- Anchors the fixed end of a lift actuator to a hoop leg on a mower.
- Datum: the actuator's pin axis; x ahead, z up.
- Pin: 12 mm. The actuator's forked eye has a slot 9 mm wide whose floor is 22 mm from the pin, and it swings through 17 degrees.
- Leg: 35 mm square tube with its front face at x = -29.5. It leans sideways by 26 degrees, and its centre line crosses the actuator's plane at z = -27.
- Pull: 4.5 kN, ahead and 24 degrees downward.
- Rain and vibration.
- 240 a year.

The fork's slot fixes the thickness: 8 mm plate leaves 0.5 mm a side in 9 mm. I cut it from S355 by laser and weld it to the leg.

Round the 12.3 mm pin hole the outline has a 16 mm radius, which stays 6 mm clear of the slot's floor at every angle. Bearing stress is 4,500 / (12 × 8) = 47 MPa.

The leg leans, so it is centred behind the lug only at about 27 mm below the pin. I put the root there, from z = -52 to -8, and let the eye reach up from it. The root is 44 mm long. The pull passes 43 mm above its middle, so bending gives 4,120 × 43 / (8 × 44² / 6) = 69 MPa and tension adds 12. That leaves a good margin for the weld.

The part in build123d (millimetres):

```python
"""Actuator lug."""

import math
from functools import cache
from build123d import *

TUBE = 35
FRONT_HOOP_X = 630
ACTUATOR_REAR = (677, 632)
ACTUATOR_PIN = 12
UPRIGHT_T = 8
RIGHT = (0, -1, 0)
AHEAD = (1, 0, 0)


def polar(radius, angle, centre=(0, 0)):
    return centre[0] + radius * math.cos(math.radians(angle)), centre[1] + radius * math.sin(math.radians(angle))


def outline(points):
    """A face from corners (x, y), rounded corners (x, y, r) and points [x, y] that an arc passes through."""
    spots, runs = [Vector(p[0], p[1]) for p in points], []
    for k, p in enumerate(points):
        here = spots[k]
        if isinstance(p, list):
            runs.append((None, here, None))
        elif len(p) == 3:
            back, on = (spots[k - 1] - here).normalized(), (spots[(k + 1) % len(points)] - here).normalized()
            half = math.radians(back.get_angle(on)) / 2
            cut = p[2] / math.tan(half)
            runs.append((here + back * cut, here + (back + on).normalized() * (p[2] / math.sin(half) - p[2]), here + on * cut))
        else:
            runs.append((here, None, here))
    edges = []
    for k, (start, middle, end) in enumerate(runs):
        before, after = runs[k - 1][2], runs[(k + 1) % len(runs)][0]
        if middle is not None:
            edges.append(Edge.make_three_point_arc(before if start is None else start, middle, after if end is None else end))
        if end is not None and after is not None and (after - end).length > 1e-6:
            edges.append(Edge.make_line(end, after))
    face = Face(Wire(edges))
    return face if face.normal_at().Z > 0 else -face


def side_view(datum):
    """The sketch plane of a piece whose origin is the datum; its thickness goes to the right."""
    return Plane((-datum[0], 0, -datum[1]), AHEAD, RIGHT)


def holes(points, d):
    """Round holes in the open sketch."""
    with Locations(*[tuple(p[:2]) for p in points]):
        Circle(d / 2, mode=Mode.SUBTRACT)


@cache
def make_actuator_lug():
    face = FRONT_HOOP_X + TUBE / 2
    with BuildPart() as lug:
        with BuildSketch(side_view(ACTUATOR_REAR)):
            add(outline([(face, 580), (660, 582), polar(16, -35, ACTUATOR_REAR), list(polar(16, 50, ACTUATOR_REAR)), polar(16, 130, ACTUATOR_REAR), (face, 624)]))
            holes([ACTUATOR_REAR], ACTUATOR_PIN + 0.3)
        extrude(amount=UPRIGHT_T)
    return lug.part


result = make_actuator_lug()
```
